A cover is wanted for the timing-gear end of a vacuum booster. It holds the oil sump, which is under vacuum with 1 bar outside. Datum: joint face, midway between the shafts at x = ±84; z outward, y up.

The joint seals on a 5 mm O-ring in the neighbour, at 147 radius round the axes. Twelve M12 x 110 screws at (±232.6, ±69.3), (±170.9, ±139.1), (±55, ±164) pass on through 85 mm of plate into the casing. Dowels of 12 stand at (±246.4, 22.8).

Inside turn 174 mm gears on both axes and a 212 mm disc on x = 84, up to z = 46; shaft ends reach z = 70. A cooling coil fills x = ±89, y = -126 to -116, z = 21 to 132. Its legs leave downward at x = ±84, z = 108, through G1/2 connectors with 9 mm of thread.

Oil stands at y = -95 and must be visible and refillable from outside. The oil gets hot.

The coil sets the depth: it ends at z = 132, and the room inside is 145 deep. An outline of 136 radius round both axes leaves about 29 round the splash disc and 6 or more under the coil.

Cast iron, sand cast over a core, gives this deep shell with its flange, fins and boss in one piece. The walls are 12. Taken as a plain clamped plate 264 wide, the end wall sees 0.1 x 264² / (2 x 12²) = 24 MPa, before the fins help.

Nine fins, 11 high at 28 pitch, add cooling surface. The flange is 20 thick, but the screw heads sit in 20 mm counterbores only 7 above the joint. The 110 mm screws then reach 18 into the casing.

The G1 sight glass is centred on the oil level at y = -95, on a boss 60 across that clears the fins. Flat seats at y = -144 take the water connectors. An M16 x 1.5 fill hole is on top, and four M8 threads jack the cover off its dowels.

The part in build123d (millimetres):

```python
"""Gear cover."""

from math import cos, radians, sin, sqrt
from build123d import *

DRAFT = 1
BREAK = 0.5  # x 45 degrees, on the cut edges that a hand meets
CENTRES = 168
HALF_C = CENTRES / 2
AXES = [(-HALF_C, 0), (HALF_C, 0)]
SCREW_R = 164
DOWEL_D = 12
DOWEL_SLIP = DOWEL_D + 0.03
PLUG_D = 16
PLUG_SEAT_D = 24
COVER_FLANGE_R, COVER_FLANGE_T, COVER_R, COVER_WALL, COVER_GRIP = 179.5, 20, 148, 12, 7
GEAR_COVER_L = 157
FINS = 9
FIN_PITCH = 28
FIN_T = 8
FIN_H = 11
WALL_SEAT, FILL_AT, COIL_AT, GLAND_SEAT_D = 144, 55, 108, 38
WATER_D = 20.955
GLASS_AT = (112, -95)
GLASS_D = 33.249
GLASS_BOSS_D = 60
GLASS_SEAT = GEAR_COVER_L + FIN_H + 1
UP = (Align.CENTER, Align.CENTER, Align.MIN)
DOWN = (Align.CENTER, Align.CENTER, Align.MAX)
CUT = Mode.SUBTRACT


def polar(r, angle, about=(0, 0)):
    return about[0] + r * cos(radians(angle)), about[1] + r * sin(radians(angle))


def quartered(*points):
    return [(sx * x, sy * y) for x, y in points for sx in (1, -1) for sy in (1, -1)]


COVER_SCREWS = quartered(polar(SCREW_R, 25, AXES[1]), polar(SCREW_R, 58, AXES[1]), (55, SCREW_R))
DOWELS = [polar(SCREW_R, 8, AXES[1]), polar(SCREW_R, 172, AXES[0])]  # above the middle, to fit one way up
JACK_SCREWS = quartered(polar(SCREW_R, 41, AXES[1]))  # M8, to lift a cover off its dowels


def facing(at, way):
    return Plane(at, z_dir=way).location


def turned(profile):
    """A solid of revolution about z, from (diameter, z) corners."""
    with BuildPart(mode=Mode.PRIVATE) as p:
        with BuildSketch(Plane.XZ):
            Polygon(*[(d / 2, z) for d, z in profile], align=None)
        revolve(axis=Axis.Z)
    return p.part


def rims(part, *planes):
    """The outer edges of the faces that lie in these planes."""
    faces = [f for f in part.faces().filter_by(GeomType.PLANE) for plane in planes
             if abs(f.normal_at().dot(plane.z_dir)) > 0.9999 and abs(plane.to_local_coords(f.center()).Z) < 0.01]
    return ShapeList(e for f in faces for e in f.outer_wire().edges())


def cover_outside(length):
    with BuildPart(mode=Mode.PRIVATE) as p:
        for radius, height in ((COVER_FLANGE_R, COVER_FLANGE_T), (COVER_R, length)):
            with BuildSketch():
                SlotCenterToCenter(CENTRES, 2 * radius)
            extrude(amount=height, taper=DRAFT)
        fillet(p.edges().filter_by_position(Axis.Z, COVER_FLANGE_T - 0.1, COVER_FLANGE_T + 0.1), 3)
    return p.part


def cover_room(depth):
    with BuildPart(mode=Mode.PRIVATE) as p:
        with BuildSketch():
            SlotCenterToCenter(CENTRES, 2 * (COVER_R - COVER_WALL))
        extrude(amount=depth, taper=1.5 * DRAFT)
        fillet(p.edges().group_by(Axis.Z)[-1], 10)
    return p.part


def cover_holes(length):
    """Holes for screws, dowels, jack screws, fill plug and sight glass."""
    with BuildPart(mode=Mode.PRIVATE) as p:
        with Locations(*COVER_SCREWS):
            add(turned([(0, 0), (13.5, 0), (13.5, COVER_GRIP), (20, COVER_GRIP), (20, COVER_FLANGE_T), (0, COVER_FLANGE_T)]))
        with Locations(*DOWELS):
            Cylinder(DOWEL_SLIP / 2, COVER_FLANGE_T, align=UP)
        with Locations(*JACK_SCREWS):
            Cylinder(4, COVER_FLANGE_T, align=UP)
        for d, places in ((20, COVER_SCREWS), (DOWEL_SLIP, DOWELS), (8, JACK_SCREWS)):
            with Locations((0, 0, COVER_FLANGE_T)), Locations(*places):
                Cone(d / 2, d / 2 + BREAK, BREAK, align=DOWN)
        with Locations(facing((0, WALL_SEAT, FILL_AT), (0, 1, 0))):
            Cylinder(PLUG_D / 2, 2 * COVER_WALL)
            Cylinder(PLUG_SEAT_D / 2, 5, align=UP)
        with Locations((*GLASS_AT, length)):
            Cylinder(GLASS_D / 2, 28, align=DOWN)
    return p.part


def gear_cover_body():
    with BuildPart(mode=Mode.PRIVATE) as p:
        add(cover_outside(GEAR_COVER_L))
        fillet(p.edges().group_by(Axis.Z)[-1], 22)
        with BuildSketch(Plane.XY.offset(GEAR_COVER_L - 10)):
            for y in [(k - FINS // 2) * FIN_PITCH for k in range(FINS)]:
                with Locations((0, y)):
                    SlotCenterToCenter(CENTRES + 2 * sqrt((COVER_R - 16) ** 2 - y ** 2), FIN_T + 2)
        extrude(amount=FIN_H + 10, taper=4 * DRAFT)
        fillet(p.edges(Select.NEW) + p.edges().group_by(Axis.Z)[-1], 2.5)
        with Locations((*GLASS_AT, GLASS_SEAT)):
            Cone(GLASS_BOSS_D / 2 + 1, GLASS_BOSS_D / 2, FIN_H + 6, align=DOWN)
    return p.part


with BuildPart() as p:
    add(gear_cover_body())
    chamfer(rims(p.part, Plane.XY, Plane.XY.offset(GLASS_SEAT)), BREAK)
    add(cover_room(GEAR_COVER_L - COVER_WALL), mode=CUT)
    add(cover_holes(GLASS_SEAT), mode=CUT)
    with Locations(*[facing((x, -WALL_SEAT, COIL_AT), (0, -1, 0)) for x, _ in AXES]):
        Hole(WATER_D / 2, COVER_WALL + 3)
        Cylinder(GLAND_SEAT_D / 2, 5, align=UP, mode=CUT)

result = p.part
```
